A robot's lift slides up and down on two posts. If a limit switch fails, something on top of each post must stop the lift.

Datum: the post's top face, on its axis.

- The post is 29.9 in diameter, with an M8 thread 22 deep in its end.
- The sliding bush has a bore of 30. Above it the bush opens to 40, and the step between the two strikes this piece from below with up to 6 kN.
- Lower down in the stroke, the bush's wide part passes over the piece freely.
- The teeth of a large ring pass 22.5 from the post's axis, at the same height.
- It must come off with a hand tool, so that the bush can be lifted away.
- 400 a year; greasy, indoors.

A plain disc is enough, turned and parted off from C45 bar. Its diameter is the real choice. It must overhang the post to catch the bush, yet stay inside the 40 mm opening and clear of the ring. At 38 mm it has 1 mm round it in the bush and 3.5 mm to the teeth.

The contact is a ring from 30 to 38 mm: 6,000 / 427 = 14 MPa, which is mild for steel on a bush. The disc is 8 mm thick. A countersunk M8 screw then sits flush, with 3.5 mm of steel left under its cone.

The upper edge is chamfered 0.5 mm, so it isn't sharp to the hand. The underside stays sharp and flat for the stop. Blackening is enough among the grease.

CAD program (build123d, mm):

```python
"""Guide cap."""

from functools import cache
from build123d import *

UP = (Align.CENTER, Align.CENTER, Align.MIN)
CLEAR = {3: 3.4, 4: 4.5, 5: 5.5, 6: 6.6, 8: 9, 10: 11, 12: 12.5}
SUNK_HEAD = 2.24
LEAD_IN = 0.5  # chamfer of the disc's upper edge
GUIDE_CAP = 38
GUIDE_CAP_H = 8


def rims(part, *circles):
    """The round edges about z at these (diameter, height)."""
    edges = part.edges().filter_by(GeomType.CIRCLE)
    return [e for e in edges for d, z in circles if abs(e.radius - d / 2) < 1e-3 and (e.arc_center - Vector(0, 0, z)).length < 1e-3]


def end_cap(d, height):
    """A disc under a countersunk M8 screw."""
    with BuildPart() as cap:
        Cylinder(d / 2, height, align=UP)
        chamfer(rims(cap, (d, height)), LEAD_IN)
        with Locations((0, 0, height)):
            CounterSinkHole(CLEAR[8] / 2, SUNK_HEAD * 8 / 2, counter_sink_angle=90)
    return cap.part


@cache
def make_guide_cap():
    """On top of a post it is the lift's upper hard stop."""
    return end_cap(GUIDE_CAP, GUIDE_CAP_H)


result = make_guide_cap()
```
